Two of these stand on a paper punch's base, each guiding one punch and holding the handle's pivot. Datum: punch axis, at the top of the base's raised pad.

- Punch 6.35 mm, stroke 8 mm; a die with 0.06 mm radial clearance lies 3 mm down.
- A 10.6 mm spring round the punch stands on this part; its clip's top rests 22.5 up.
- Pad flat from 41 to 16 back, with 4.1 and 5.1 mm holes 36 and 20.5 back.
- Pivot pin 5 mm, 12 back, 37.5 up, pulling up 720 N.
- Drive pin 5 mm; stop its underside 34.6 up, over the axis. It drags the punch's top sideways with about 110 N.
- Handle channel 18.6 mm inside. Its tail rests 31 back, 31 up, sloping 44.5°.
- Left one: latch rivet, 5 mm, 31.5 back, 19.5 up, in the outer wall.
- Stop paper 12 back; the bed, 3 down, has a 4 mm hole centred 12.75 back.
- 400,000 a year.

Everything here hangs on keeping the punch upright, so I fold one channel from 1.5 mm S235 with two guides: its floor, and a tab bent across from the left wall. Both are reamed in line to 6.38 mm. Over their 24.8 mm span the punch can wander only about 0.02 mm at the die.

A tab held at one side would let its root take all the pin's drag. Its tongue therefore enters a mortise in the right wall, tall enough for the tongue to swing in as the tab is bent last.

The channel is 16.8 mm wide. Collars drawn 0.7 mm out of the pivot holes locate the handle with 0.2 mm a side. The rear edges curve to meet the handle's tail, and a shelf on the right wall stops the drive pin.

A 3 mm lug bent down from the floor stops the paper and reaches 1 mm into the bed. Both walls' shapes suit either side of the product, so one progressive die makes all 400,000, latch hole included.

The model, in CadQuery:

```python
"""Bracket. The brief's datum lies at x = 0, y = 51, z = 18.5; its back is toward -y, the end that the names here call the front."""

from math import cos, radians, sin, sqrt, tan
import cadquery as cq

THROAT = 12
BORE_D = 6.38
SIDES = (-1, 1)
PUNCH_Y = 51  # punches and die holes
PAPER_SLOT = 3
PAPER_Y = PUNCH_Y - THROAT
BACKSTOP_W = 3
BACKSTOP_Z = 14.5
DECK_Z = 15.5
PAD_Z = DECK_Z + PAPER_SLOT
PIVOT_Y, PIVOT_Z, ARM = 39, 56, 12
REST, SWING = 39, 41  # the handle's slope at rest, and its travel
PIN_D = 5
PIN_HOLE = 5.3
DRIVE_Z = PIVOT_Z + ARM * sin(radians(REST))
STROKE = ARM * (sin(radians(REST)) + sin(radians(SWING - REST)))
HANDLE_T = 1.5
CROWN = 9.5
TAIL_R = 200
BRACKET_T, BRACKET_BEND_R, BRACKET_W = 1.5, 1.2, 16.8
BRACKET_FRONT, BRACKET_BACK, BRACKET_R = 7.5, 57, 41
LEFT_EAR_R, RIGHT_EAR_R, EAR_SLOPE = 5.5, 7, 36  # round the pivot; the right ear also takes the load of the stop
TAB_Z, TAB_FRONT, TAB_GAP = 43.3, 46, 0.3
NOTCH_Y, NOTCH_Z, NOTCH_R = 43.2, 39, 1.2
TONGUE_W, TONGUE_L = 4.5, 1.4  # the tab's tongue is driven into a mortise in the right wall
MORTISE_TOP, MORTISE_FLARE = 48.3, 0.3  # tall and flared, so that the tongue swings in as the tab is bent
COLLAR_D, COLLAR_H = PIN_HOLE + BRACKET_T, 0.7  # collars drawn out of the pivot holes locate the handle sideways
CUTOUT_FRONT, CUTOUT_W, CUTOUT_L, CUTOUT_R = PAPER_Y - 3.5, BACKSTOP_W + 2 * BRACKET_T, 8, 0.7  # frees the backstop
STOP_Z = DRIVE_Z - PIN_D / 2 - STROKE  # the drive pin lands on the right wall
RIVETS = ((15, 4), (30.5, 5))  # y, diameter; the 5 mm rivet takes the pull of the pivot
RIVET_FLOAT = 0.4
TAIL_CENTRE = (PIVOT_Y + (TAIL_R - CROWN) * sin(radians(REST)), PIVOT_Z - (TAIL_R - CROWN) * cos(radians(REST)))
CURVE_Y = BRACKET_FRONT + BRACKET_R
CURVE_Z = TAIL_CENTRE[1] + sqrt((TAIL_R - HANDLE_T - BRACKET_R) ** 2 - (TAIL_CENTRE[0] - CURVE_Y) ** 2)
KNEE_Z = CURVE_Z + BRACKET_R * tan(radians(90 - EAR_SLOPE) / 2)
LEFT_WALL, RIGHT_WALL = ([(BRACKET_FRONT, KNEE_Z, BRACKET_R), (PIVOT_Y + r, KNEE_Z + (PIVOT_Y + r - BRACKET_FRONT) * tan(radians(EAR_SLOPE)), r)]
                         for r in (LEFT_EAR_R, RIGHT_EAR_R))
NOTCH = [(PIVOT_Y + LEFT_EAR_R, PIVOT_Z - LEFT_EAR_R, 10), (NOTCH_Y, NOTCH_Z, NOTCH_R), (TAB_FRONT, NOTCH_Z, NOTCH_R)]
SHELF = [(PIVOT_Y + RIGHT_EAR_R, STOP_Z, 1), (BRACKET_BACK, STOP_Z, 1)]
MORTISE = [(PUNCH_Y + side * (TONGUE_W / 2 + flare), z, r) for side in SIDES
           for flare, z, r in ((0, TAB_Z - BRACKET_T, 0), (0, TAB_Z, 0), (MORTISE_FLARE, MORTISE_TOP, BRACKET_T / 2))[::side]]
LATCH_Y = 19.5
LATCH_Z = 38


def rounded(points):
    """A polygon of (u, v, corner radius)."""
    corners = [p[:2] for p in points]
    sketch = cq.Sketch().polygon(corners + corners[:1])
    for u, v, radius in points:
        if radius:
            sketch = sketch.reset().vertices(cq.selectors.NearestToPointSelector((u, v, 0))).fillet(radius)
    return sketch.reset()


def bent_lug(t, radius, drop):
    """The section of a lug that is bent down from sheet: the sheet lies on v = 0, the lug's outer face on u = 0."""
    root = -radius - 2 * t
    return rounded([(root, 0, 0), (-t, 0, radius), (-t, -drop, 0), (0, -drop, 0), (0, t, radius + t), (root, t, 0)])


half, outer_r = BRACKET_W / 2, BRACKET_BEND_R + BRACKET_T

# channel
outside, inside = (
    cq.Workplane("XY", origin=(0, 0, PAD_Z + inset))
    .box(BRACKET_W - 2 * inset, BRACKET_BACK, 60, centered=(True, False, False))
    .edges("|Y and <Z")
    .fillet(outer_r - inset)
    for inset in (0, BRACKET_T)
)
bracket = outside.cut(inside)

left = LEFT_WALL + NOTCH + [(y, TAB_Z - outer_r, 0) for y in (TAB_FRONT, BRACKET_BACK)]
left_side, right_side = (
    cq.Workplane("YZ")
    .placeSketch(rounded([(BRACKET_FRONT, 0, 0), *outline, (BRACKET_BACK, 0, 0)]))
    .extrude(side * BRACKET_W)
    for side, outline in zip(SIDES, (left, RIGHT_WALL + SHELF))
)
bracket = bracket.intersect(left_side.union(right_side))
bracket = bracket.cut(cq.Workplane("YZ").placeSketch(rounded(MORTISE)).extrude(BRACKET_W))

for side in SIDES:
    bracket = bracket.union(
        cq.Workplane("YZ", origin=(side * half, PIVOT_Y, PIVOT_Z)).circle(COLLAR_D / 2).extrude(side * COLLAR_H)
    )
bracket = bracket.cut(
    cq.Workplane("YZ", origin=(0, PIVOT_Y, PIVOT_Z)).circle(PIN_HOLE / 2).extrude(BRACKET_W, both=True)
)
bracket = bracket.cut(cq.Workplane("YZ", origin=(0, LATCH_Y, LATCH_Z)).circle(PIN_HOLE / 2).extrude(-BRACKET_W))

tip = half - BRACKET_T - TAB_GAP
tab = (  # the tab is the punch's upper guide
    cq.Workplane("XZ", origin=(0, TAB_FRONT, 0))
    .placeSketch(rounded([(-half, TAB_Z - outer_r - 1, 0), (BRACKET_T - half, TAB_Z - outer_r - 1, 0), (BRACKET_T - half, TAB_Z - BRACKET_T, BRACKET_BEND_R),
                          (tip, TAB_Z - BRACKET_T, 0), (tip, TAB_Z, 0), (-half, TAB_Z, outer_r)]))
    .extrude(TAB_FRONT - BRACKET_BACK)
)
tongue = cq.Workplane("XY", origin=(tip, PUNCH_Y, TAB_Z - BRACKET_T)).box(
    TONGUE_L, TONGUE_W, BRACKET_T, centered=(False, True, False)
)
bracket = bracket.union(tab).union(tongue)

holes = cq.Workplane("XY", origin=(0, 0, PAD_Z)).moveTo(0, PUNCH_Y).circle(BORE_D / 2)
for y, d in RIVETS:
    holes = holes.moveTo(0, y).circle((d + RIVET_FLOAT) / 2)
bracket = bracket.cut(holes.extrude(TAB_Z - PAD_Z))

# backstop
cutout = (
    cq.Workplane("XY", origin=(0, CUTOUT_FRONT, PAD_Z))
    .box(CUTOUT_W, CUTOUT_L, BRACKET_T, centered=(True, False, False))
    .edges("|Z")
    .fillet(CUTOUT_R)
)
backstop = (
    cq.Workplane("YZ", origin=(0, PAPER_Y, PAD_Z))
    .placeSketch(bent_lug(BRACKET_T, BRACKET_BEND_R, PAD_Z - BACKSTOP_Z))
    .extrude(BACKSTOP_W / 2, both=True)
)
bracket = bracket.cut(cutout).union(backstop)

result = bracket
```
